A chip conveyor's coolant pump hangs in a small sump beside the pan, and this part encloses the sump on its three open sides. Measured from the pan wall's outer face and from the top of the sump's floor, the pump's axis is 67 mm out, its bowl is 90 mm across and starts 16 mm up, and a flat lid that carries the 5.5 kg pump has its underside at 100 mm; the pan's window, 130 mm wide and 9 to 89 mm up, is centred on the pump. Two 20 mm square posts for the lid's bolts are fixed under the lid at opposite ends of the sump, 24 and 110 mm out, and the bowl must pass them when the pump is lifted; water-based coolant stands 56 mm deep, 180 mm beside the pan is free, and 200 sumps are built a year.

Three sides have to be closed tightly round a pump. One strip of 3 mm S235, laser cut and folded to a U, does it with folds at both outer corners, so only the joints to pan and floor have to be welded tight. It is painted against the coolant.

- **Depth:** it reaches 133 mm out, 130 inside, which leaves 130 − 67 − 45 = 18 mm beside the bowl.
- **Length:** 180 mm outside is 174 inside. Between bowl and post that leaves (174 − 90) / 2 − 20 = 22 mm, and the 130 mm window lies well within it.
- **Height:** at 100 mm the lid bears on the whole top edge, 44 mm above the coolant.

The coolant presses on the wall's foot with only 1,000 × 9.81 × 0.056 = 550 Pa, so the sheet needs no ribs or flanges.

The model, in FreeCAD:

```python
"""Sump wall."""

import FreeCAD as App
import Part
from FreeCAD import Vector

T = 3  # sheet thickness, of the pan too
PAN_BOTTOM = 197
PAN_FLOOR = PAN_BOTTOM + T
LEDGE_Z = 312
SUMP_W = 133
SUMP_L = 180
SUMP_LID_T = 6

height = LEDGE_Z - SUMP_LID_T - PAN_FLOOR - 2 * T


def rounded_box(x, y, length, width, radius):
    """A box from (x, y, 0), its two upright edges at x rounded."""
    box = Part.makeBox(length, width, height, Vector(x, y, 0))
    edges = [e for e in box.Edges
             if abs(e.CenterOfMass.x - x) < 1e-3 and abs(e.CenterOfMass.z - height / 2) < 1e-3]
    return box.makeFillet(radius, edges)


# inside bend radius: one thickness
outer = rounded_box(-SUMP_W, 0, SUMP_W, SUMP_L, 2 * T)
inner = rounded_box(-SUMP_W + T, T, SUMP_W, SUMP_L - 2 * T, T)  # runs out through the open side
wall = outer.cut(inner)

result = wall
Part.show(result)
```
